This part lets a drone's landing leg be pulled out and changed. It stays in the body for good; the leg does not.

Datum: the mouth of the hole in the body, on the leg's axis. The hole is 31.1 across and 34 deep, in an aluminium post. The leg is a drawn tube, 28 outside, and must always stop at the same depth, 32 inside the mouth. Outside, a clamp ring 12 long with a 31.04 bore squeezes your part onto the leg. It sits between 24 and 36 from the mouth.

In a hard landing on one side, the leg bends the joint at the mouth with 76 N m. The joint gets wet and gritty. Make 400 a year.

The brief wants a thin liner that is rigid in the post and springy outside it. I turn it from 6061-T6 tube, 31 outside, which leaves 0.05 a side for glue.

The bore is 28.2, so a drawn tube slides in despite its tolerance and some grit. That leaves a 1.4 mm wall. A lip at the inner end, 2 long with a 24 bore, stops the leg at 32 mm.

Outside, the sleeve stands out 37, enough for the clamp ring plus 1 mm. One slit, 3 wide and 28 long, lets that end close on the leg. It ends 9 short of the mouth, so the section with the highest bending is a whole ring. Its modulus is about 920 mm³, and 76 N m would stress it to 83 MPa even if the leg inside gave no help.

Chamfers at both ends guide the leg, the ring and the sleeve itself.

The part in build123d (millimetres):

```python
"""Leg sleeve."""

from build123d import *

LEAD_IN = 0.5
TUBE_PLAY = 0.2
SLIT_W = 3
TUBE_D = 28
LEG_SLEEVE_D, LEG_SLEEVE_IN, LEG_SLEEVE_OUT, LEG_LIP, LEG_LIP_D, LEG_SLIT_L = 31, 34, 37, 2, 24, 28


def outline(points, radius=0):
    """A face through the points; a radius, if given, rounds all corners."""
    area = sum(a[0] * b[1] - b[0] * a[1] for a, b in zip(points, [*points[1:], points[0]]))
    with BuildSketch() as sketch:
        Polygon(*[tuple(p) for p in (points if area > 0 else points[::-1])], align=None)
        if radius:
            fillet(sketch.vertices(), radius)
    return sketch.sketch


def turned(profile, axis=Axis.Z, mode=Mode.ADD):
    """Revolves a profile of (diameter, station) about the axis."""
    plane = Plane.XZ if axis == Axis.Z else Plane.XY
    revolve(plane * outline([(s, d / 2) if axis == Axis.X else (d / 2, s) for d, s in profile]), axis, mode=mode)


LEG_SLEEVE_OUTSIDE = [(LEG_SLEEVE_D - 0.6, -LEG_SLEEVE_OUT), (LEG_SLEEVE_D, 0.3 - LEG_SLEEVE_OUT), (LEG_SLEEVE_D, LEG_SLEEVE_IN - LEAD_IN), (LEG_SLEEVE_D - 1, LEG_SLEEVE_IN)]
LEG_SLEEVE_INSIDE = [(LEG_LIP_D, LEG_SLEEVE_IN), (LEG_LIP_D, LEG_SLEEVE_IN - LEG_LIP), (TUBE_D + TUBE_PLAY, LEG_SLEEVE_IN - LEG_LIP),
                     (TUBE_D + TUBE_PLAY, LEAD_IN - LEG_SLEEVE_OUT), (TUBE_D + TUBE_PLAY + 1, -LEG_SLEEVE_OUT)]

with BuildPart() as part:
    turned(LEG_SLEEVE_OUTSIDE + LEG_SLEEVE_INSIDE)
    with BuildSketch(Plane.YZ):
        with Locations((0, -LEG_SLEEVE_OUT)):
            SlotOverall(2 * LEG_SLIT_L, SLIT_W, rotation=90)
    extrude(amount=-LEG_SLEEVE_D, mode=Mode.SUBTRACT)

result = part.part
```
